A platform's entrance gate has to fall shut by itself behind the worker. It swings inward through 91 degrees on an upright hinge pin. 120 springs a year, in humid air.

- Closing torque at the shut position: about 1 N m. Open, it should stay under 2.5 N m, so that the gate pushes lightly.
- The spring goes round a sleeve of 18 mm outside diameter, between two washers 47 mm apart.
- One end bears on the gate's upright, 25 mm square, centred 42 mm from the hinge axis. The other bears on the fixed post, 30 mm square, centred 38 mm away on the opposite side.
- The inboard faces of both uprights are 12.5 mm inboard of the hinge axis. The spring bears on their inboard corners nearest to the hinge.
- No drilling or clips on the uprights.

A torsion spring round the hinge's own sleeve needs no other mounting. Its straight legs simply lie against the two uprights and are pressed there by its preload.

Wire of 3 mm on a 26 mm mean diameter with 12.3 turns gives 3⁴ × 206 000 / (67.8 × 26 × 12.3) = 770 N mm per radian. Wound up by 75 degrees when fitted, it closes with 1.0 N m. With the gate open that grows to 2.2 N m, and the wire sees about 920 MPa, which spring wire of this size stands.

It winds tighter as the gate opens. The inside shrinks from 23 to about 22.5 mm and so never grips the 18 mm sleeve. One side of the coil leans on it, with about 50 N when the gate is shut, since both uprights push the legs inboard. The 3.3 mm pitch keeps the turns from rubbing, and the coil is about 44 mm long in its 47 mm space.

The program draws the spring as fitted, with the gate shut. It has to be made with 75 degrees less: 12.09 turns on a mean diameter of 26.4 mm. Made as drawn, it would not press the shut gate at all.

The legs are 38 mm long and reach past both corners. Zinc flake protects the wire without the risk of hydrogen embrittlement.

The part in FreeCAD (millimetres):

```python
"""Gate spring, drawn as fitted with the gate shut; free, it is wound 75 degrees less. It stands on z = 0, and winds tighter as the gate opens."""

import math
import FreeCAD as App
import Part
from FreeCAD import Vector

GUARD_TUBE = (30, 30, 2, 3)
GATE_TUBE = (25, 25, 2, 3)
HALF_FRAME = 220
POST_BRACKET = (50, 15)
POST_FACE = HALF_FRAME + POST_BRACKET[1]
RAIL_X = POST_FACE + GUARD_TUBE[0] / 2
GATE_LUG_HOLE = 23
GATE_HINGE_X = POST_FACE - GATE_LUG_HOLE
GATE_STILE_X = 170
GATE_SPRING = (3, 13, 3.3, 12, 38)
Y = Vector(0, 1, 0)
Z = Vector(0, 0, 1)


def spring_leaves(x, tube, way):
    """The angle at which a leg leaves the gate spring, to bear on the nearer inboard corner of the upright at x."""
    wire, radius = GATE_SPRING[:2]
    corner = Vector(x - GATE_HINGE_X + way * (tube[0] / 2 - tube[3]), GATE_TUBE[1] / 2 - tube[3], 0)
    return math.degrees(math.atan2(corner.y, corner.x) + way * math.acos((radius + tube[3] + wire / 2) / corner.Length))


SPRING_FROM = spring_leaves(GATE_STILE_X, GATE_TUBE, 1)
SPRING_WRAP = 360 * GATE_SPRING[3] + (spring_leaves(RAIL_X, GUARD_TUBE, -1) - SPRING_FROM) % 360


def spring_leg(end):
    """Root and tip of the lower leg (0), which bears on the gate's stile, or of the upper (1), which bears on the post."""
    wire, radius, pitch, _, leg = GATE_SPRING
    turn, lift = SPRING_FROM + end * SPRING_WRAP, wire / 2 + end * pitch * SPRING_WRAP / 360
    rotation = App.Rotation(Z, turn)
    root = rotation.multVec(Vector(radius, 0, lift))
    return root, root + rotation.multVec(Y) * (leg * (2 * end - 1))


wire, radius, pitch = GATE_SPRING[:3]
lower_root, lower_tip = spring_leg(0)
upper_root, upper_tip = spring_leg(1)

coil = Part.makeHelix(pitch, pitch * SPRING_WRAP / 360, radius)
coil.rotate(Vector(0, 0, 0), Z, SPRING_FROM)
coil.translate(Vector(0, 0, wire / 2))

path = Part.Wire(
    [Part.LineSegment(lower_tip, lower_root).toShape()]
    + coil.Edges
    + [Part.LineSegment(upper_root, upper_tip).toShape()]
)
profile = Part.Wire([Part.Circle(lower_tip, lower_root - lower_tip, wire / 2).toShape()])
spring = path.makePipeShell([profile], True, False)

result = spring
Part.show(result)
```
